Two identical supports, one on each side, hold a bought gear motor in a small wooden truck. Datum: the motor's cross shaft.

- The gearbox is 18.8 mm wide and 22.5 high, with the shaft at mid-height. On each side a round boss, 9 mm across and 0.8 high, surrounds the shaft. On one side only, a peg 4 mm across and 2 high stands 11 mm ahead of it.
- The floor's top is 11.75 mm below the shaft, with a slot 14.5 × 3 centred 11 mm ahead. The deck's underside is 11.75 mm above, with a slot 9.5 × 3 centred 22 mm ahead. Both are 3 mm thick, and their slots are centred 11 mm to each side of the gearbox's middle. A 0.5 mm tape pad fills the gap between gearbox and deck.
- A rear wall stands 12 mm behind the shaft.
- The motor is lowered in after the supports; the deck then closes the top.
- The shaft must end up within 0.4 mm of its place. Stall torque is 0.038 N m.
- Hand assembly, without screws or glue.
- 40,000 a year.

Because the motor comes from above, the boss and the peg need open saddles and not holes. They are 9.2 and 4.2 mm wide, 0.2 mm over what they hold, with round bottoms at the right height and 0.8 mm chamfers at the mouth. Both saddles are in every piece, so one shape serves either side.

At a stall the peg would take at most 38 N mm / 11 mm = 3.5 N, if the torque presses it down. If it lifts, the deck takes it.

The piece is a laser-cut plate of 3 mm plywood, 41 mm long, and fills the 23.5 mm between floor and deck. It runs back to the rear wall. Its bottom tab and top tab each have a solid front end that sets the position, and a long spring finger at the rear that presses by 0.15 mm. The solid ends keep the finger's spring from moving the shaft.

The part in FreeCAD (millimetres):

```python
"""Motor cheek, seen from the side: x runs toward the rear, y up. The motor's shaft is at x = 75, y = 21 (WHEELBASE, AXLE_Z)."""

import math

import FreeCAD as App
import Part
from FreeCAD import Vector

T = 3  # sheet thickness, and width of every slot; set to each batch of sheet as measured
SHORT_TAB = 9.5
LONG_TAB = 14.5
TAB_PRESS = 0.15  # over its crowns a tab is this much longer than its slot, +-0.05 with the kerf set to each batch
TAB_LEAD, TAB_LEAD_L = 0.3, 1  # lead-in from tip to crown, 17 degrees
TAB_WAIST = 0.5  # from crown to root a finger falls back, clear of the slot's wall
FINGER = 2.3  # from the end of a tab to its relief slit
SLIT = 0.4
SLIT_DEPTH = 4.5
FREE_FINGER_L = 7  # inside the body, fingers are cut free on both sides
WHEEL_R = 21
WHEELBASE = 75
AXLE_Z = WHEEL_R
GEARBOX_H = 22.5
BEARING_BOSS_D = 9
PEG_X = -11
PEG_D = 4
PAD_T = 0.5
REAR_PLATE_X = 87
DECK_Z = AXLE_Z + GEARBOX_H / 2 + PAD_T  # underside; it rests on the gearbox through a tape pad
FLOOR_GAP = 0.5  # under the gearbox
FLOOR_TOP_Z = AXLE_Z - GEARBOX_H / 2 - FLOOR_GAP
SEAT_PLAY = 0.2  # of the gearbox between its cheeks, and of its bosses and peg in their saddles
CHEEK_X, CHEEK_FOOT_X, CHEEK_HEAD_X = 46, 64, 53  # a motor cheek's front edge, and its tabs in floor and deck
SADDLE_LEAD = 0.8


def crown_mid(crown, end):
    """Middle of the arc that leaves the crown along y and runs to end."""
    dx, dy = end.x - crown.x, end.y - crown.y
    r = (dx**2 + dy**2) / (2 * dx)
    half = math.atan(dx / dy)
    return crown + Vector(r * (1 - math.cos(half)), r * math.sin(half), 0)


def finger_flank(crown_x, outward, waist=TAB_WAIST):
    """A finger's working edge, from its root on y = 0 over its crown to its tip; it bulges toward outward (+1 or -1)."""
    crown = Vector(crown_x, T - TAB_LEAD_L, 0)
    root = Vector(crown_x - outward * waist, 0, 0)
    tip = Vector(crown_x - outward * TAB_LEAD, T, 0)
    return [Part.Arc(root, crown_mid(crown, root), crown), Part.Arc(crown, crown_mid(crown, tip), tip)]


def solid_flank(x, outward):
    """A tab's end that has no finger, with the same lead-in."""
    shoulder = Vector(x, T - TAB_LEAD_L, 0)
    return [
        Part.LineSegment(Vector(x, 0, 0), shoulder),
        Part.LineSegment(shoulder, Vector(x - outward * TAB_LEAD, T, 0)),
    ]


def between_flanks(flanks):
    left, right = flanks
    tip = Part.LineSegment(left[-1].EndPoint, right[-1].EndPoint)
    root = Part.LineSegment(right[0].StartPoint, left[0].StartPoint)
    outline = left + [tip] + right[::-1] + [root]
    face = Part.Face(Part.Wire([curve.toShape() for curve in outline]))
    return face.extrude(Vector(0, 0, T))


def spring_tab(length, depth, fingers, press, waist):
    """A tab that stands toward +y on an edge, and the slits that let its fingers spring.

    fingers: the ends (-1, +1) that have one. An end without is solid: it locates the tab and takes knocks.
    """
    crown_x = length / 2 + press / len(fingers)
    flanks = [finger_flank(side * crown_x, side, waist) if side in fingers else solid_flank(side * length / 2, side) for side in (-1, 1)]
    slits = []
    for side in fingers:
        x = side * (length / 2 - FINGER)
        slits.append(Part.makeBox(SLIT, depth, T, Vector(x - SLIT / 2, T - depth, 0)))
        if depth == FREE_FINGER_L:
            x = side * (crown_x - waist + SLIT / 2)
            slits.append(Part.makeBox(SLIT, depth - T, T, Vector(x - SLIT / 2, T - depth, 0)))
    return between_flanks(flanks), slits


def add_tabs(body, length, *places, depth=SLIT_DEPTH, fingers=(-1, 1), press=TAB_PRESS, waist=TAB_WAIST):
    """Spring tabs on the body; a place is (x, y, the angle in which the tab points)."""
    tab, slits = spring_tab(length, depth, fingers, press, waist)
    for x, y, angle in places:
        place = App.Placement(Vector(x, y, 0), App.Rotation(Vector(0, 0, 1), angle - 90)).toMatrix()
        body = body.fuse(tab.transformed(place))
        for slit in slits:
            body = body.cut(slit.transformed(place))
    return body.removeSplitter()


def add_locating_tabs(body, length, finger, *places):
    """Tabs with one solid end and one long finger, on the right (+1) or left (-1) as the tab points"""
    return add_tabs(body, length, *places, depth=FREE_FINGER_L, fingers=(finger,))


def saddle(x, width):
    """A round-bottomed slot, open at the deck, with a lead-in on both sides."""
    r = width / 2
    y = AXLE_Z + SEAT_PLAY / 2
    sides = Part.makePolygon([
        Vector(x - r, y, 0),
        Vector(x - r, DECK_Z - SADDLE_LEAD, 0),
        Vector(x - r - SADDLE_LEAD, DECK_Z, 0),
        Vector(x + r + SADDLE_LEAD, DECK_Z, 0),
        Vector(x + r, DECK_Z - SADDLE_LEAD, 0),
        Vector(x + r, y, 0),
    ])
    seat = Part.Arc(Vector(x + r, y, 0), Vector(x, y - r, 0), Vector(x - r, y, 0)).toShape()
    return Part.Face(Part.Wire(sides.Edges + [seat])).extrude(Vector(0, 0, T))


# Stands beside the gearbox, whose bearing boss and peg drop into its two saddles
saddles = [(WHEELBASE, BEARING_BOSS_D + SEAT_PLAY), (WHEELBASE + PEG_X, PEG_D + SEAT_PLAY)]
cheek = Part.makeBox(REAR_PLATE_X - CHEEK_X, DECK_Z - FLOOR_TOP_Z, T, Vector(CHEEK_X, FLOOR_TOP_Z, 0))
for x, width in saddles:
    cheek = cheek.cut(saddle(x, width))
cheek = add_locating_tabs(cheek, LONG_TAB, -1, (CHEEK_FOOT_X, FLOOR_TOP_Z, -90))
cheek = add_locating_tabs(cheek, SHORT_TAB, 1, (CHEEK_HEAD_X, DECK_Z, 90))

result = cheek
Part.show(result)
```
